Our robot's encoders keep their counts on four lithium cells, and the customer must be able to change these from outside while the cable stays plugged in. Please design what carries them in and out of the cast base.

Measure from the middle of the opening, on the base's outer face. The opening is 100 mm wide and 30 mm high. Round it the base is machined flat, 126 x 43 mm, with an M4 thread 56 mm to each side. There is 120 mm of free depth behind the face.

The circuit board with the cells is 88 x 84 mm, stands up to 20 mm high, and has four holes on 80 x 76 mm for M3. Its solder side needs a gap below. The load is only its own weight, but the arm shakes the base all day. Any metal must be earthed through the base. We need 600 a year.

One piece of 1.52 mm DC01 sheet does both jobs: it closes the opening and carries the board. It is laser-cut and bent once, so there is no joint to shake loose.

- The front is 126 x 41 mm and covers the opening, but for 0.5 mm under the fold and a slit at each of its ends. Its two holes are 4.8 mm, because threads in a casting can lie a little off.
- The shelf is folded inward from the front's lower middle. It is 92 mm wide, which leaves 4 mm on each side, and its underside runs 0.5 mm above the opening's lower edge.
- At 104 mm long, it holds the whole board with 2 mm to spare at the inner end.
- A 2 mm slit on each side of the fold lets the shelf bend without tearing the front.
- Four 4.2 mm holes take pressed standoffs, which lift the board's solder side 4.5 mm off the steel.

The front is painted, but stays bare where it lies on the base, so the screws earth it.

The part in build123d (millimetres):

```python
"""Battery drawer. x = 0 is the base's outer face, y = 0 the opening's middle, and z the height above the base's underside: the opening's middle is at z = 47.5."""

import math
from typing import NamedTuple
from build123d import *

PITCH = {3: 0.5, 4: 0.7, 5: 0.8, 6: 1.0, 8: 1.25, 10: 1.5}
COARSE_CLEAR = 4.8  # ISO 273 coarse for M4, in the plates that lie on castings
SHEET, SHEET_BEND = 1.52, 2  # 16 gauge, and its inside bend radius


def tan(degrees):
    return math.tan(math.radians(degrees))


def corners_of(dx, dy, x=0, y=0):
    return [(x + i * dx, y + j * dy) for i, j in ((1, 1), (-1, 1), (-1, -1), (1, -1))]


def above(z, x=0):
    return Plane((x, 0, z), (1, 0, 0), (0, 0, 1))


def outline(points):
    """A face through corners (x, y) or (x, y, radius)."""
    face = Face(Wire.make_polygon([p[:2] for p in points]))
    for x, y, r in (p for p in points if len(p) > 2):
        face = face.fillet_2d(r, [face.vertices().sort_by_distance((x, y, 0))[0]])
    return face if face.normal_at().Z > 0 else -face


def disc(d, x=0, y=0):
    return Face(Wire.make_circle(d / 2, Plane((x, y, 0))))


class Holes(NamedTuple):
    """Holes that go into a face. kind: "drill", "tap" or "ream". sink: a counterbore's diameter and depth."""
    face: Plane
    places: list
    d: float
    depth: float
    kind: str = "drill"
    blind: bool = False
    sink: tuple = (0, 0)

    @property
    def drill_d(self):
        return round(self.d - PITCH[self.d], 1) if self.kind == "tap" else round(self.d - 0.2, 1) if self.kind == "ream" else self.d

    @property
    def drill_depth(self):
        return self.depth + self.blind * (3 * PITCH[self.d] if self.kind == "tap" else 1.5 if self.kind == "ream" else 0)

    def seats(self, out=0):
        """Where a screw's head bears, so far out from the face or the counterbore's floor."""
        return [self.face.location * Pos(x, y, out - self.sink[1]) for x, y in self.places]

    def threads(self):
        return [{"male": False, "d": self.d, "pitch": PITCH[self.d], "from": at.position, "to": (at * Pos(0, 0, -self.depth)).position} for at in self.seats()]


def drill(*patterns):
    for h in patterns:
        r, core = h.d / 2, h.drill_d / 2
        mouth = [(h.sink[0] / 2, 0), (h.sink[0] / 2, -h.sink[1]), (r, -h.sink[1])] if h.sink[0] else [(r, 0)]
        pilot = [(core, -h.depth), (core, -h.drill_depth)] if h.blind and core < r else []
        shape = [(0, 0), *mouth, (r, -h.depth), *pilot, (0, -h.drill_depth - h.blind * core / tan(59))]
        cutter = Solid.revolve(Plane.XZ * outline(shape), 360, Axis.Z)
        with Locations(*(h.face.location * Pos(x, y) for x, y in h.places)):
            add(cutter, mode=Mode.SUBTRACT)


def pierced(face, places, d):
    return (face - [disc(d, x, y) for x, y in places]).face()


def bent_strip(points, radius, sheet=SHEET):
    """The section of a bent sheet: the points follow one of its faces, and the metal lies to their left."""
    ways = [(Vector(b) - Vector(a)).normalized() for a, b in zip(points, points[1:])]
    left = [Vector(-w.Y, w.X) for w in ways]
    near, far = [points[0]], [tuple(Vector(points[0]) + left[0] * sheet)[:2]]
    for k, p in enumerate(points[1:-1]):
        turns_left = ways[k].cross(ways[k + 1]).Z > 0
        shift = (left[k] + left[k + 1]) * (sheet / (1 + left[k].dot(left[k + 1])))
        near.append((*p, radius + sheet * turns_left))
        far.append((p[0] + shift.X, p[1] + shift.Y, radius + sheet * (not turns_left)))
    return outline([*near, points[-1], tuple(Vector(points[-1]) + left[-1] * sheet)[:2], *reversed(far)])


DRAWER_PAD = 128
DRAWER_FOOT_Z = 27
DRAWER_TOP_Z = 68
DRAWER_BOLTS = [(-56, 47.5), (56, 47.5)]
SHELF_Z, SHELF_WIDTH, SHELF_LENGTH = 33, 92, 104
BATTERY_BOARD_X, BATTERY_BOARD_BOLTS = 58, corners_of(40, 38)
SHELF_STANDOFFS = [(BATTERY_BOARD_X + x, y) for x, y in BATTERY_BOARD_BOLTS]
STANDOFF_D = 4.2


def mirrored(half):
    return outline([*half, *((-x, *rest) for x, *rest in reversed(half))])


DRAWER_FRONT = Plane((-SHEET, 0, 0), (0, 1, 0), (1, 0, 0))  # the drawer slides in along its own +x


def drawer_front_outline():
    """The shelf hangs in the gap at its foot."""
    edge, gap, tangent = DRAWER_PAD / 2 - 1, SHELF_WIDTH / 2 + 2, SHELF_Z + SHEET + SHEET_BEND
    half = [(SHELF_WIDTH / 2, tangent), (SHELF_WIDTH / 2, tangent + 2), (gap, tangent + 2), (gap, DRAWER_FOOT_Z), (edge, DRAWER_FOOT_Z, 2), (edge, DRAWER_TOP_Z, 3)]
    return pierced(mirrored(half), DRAWER_BOLTS, COARSE_CLEAR)


with BuildPart() as drawer:
    extrude(DRAWER_FRONT * drawer_front_outline(), SHEET)
    section = bent_strip([(-SHEET, SHELF_Z + 5), (-SHEET, SHELF_Z), (SHELF_LENGTH, SHELF_Z)], SHEET_BEND)
    extrude(Plane.XZ * section, SHELF_WIDTH / 2, both=True)
    drill(Holes(above(SHELF_Z + SHEET), SHELF_STANDOFFS, STANDOFF_D, SHEET))

result = drawer.part
```
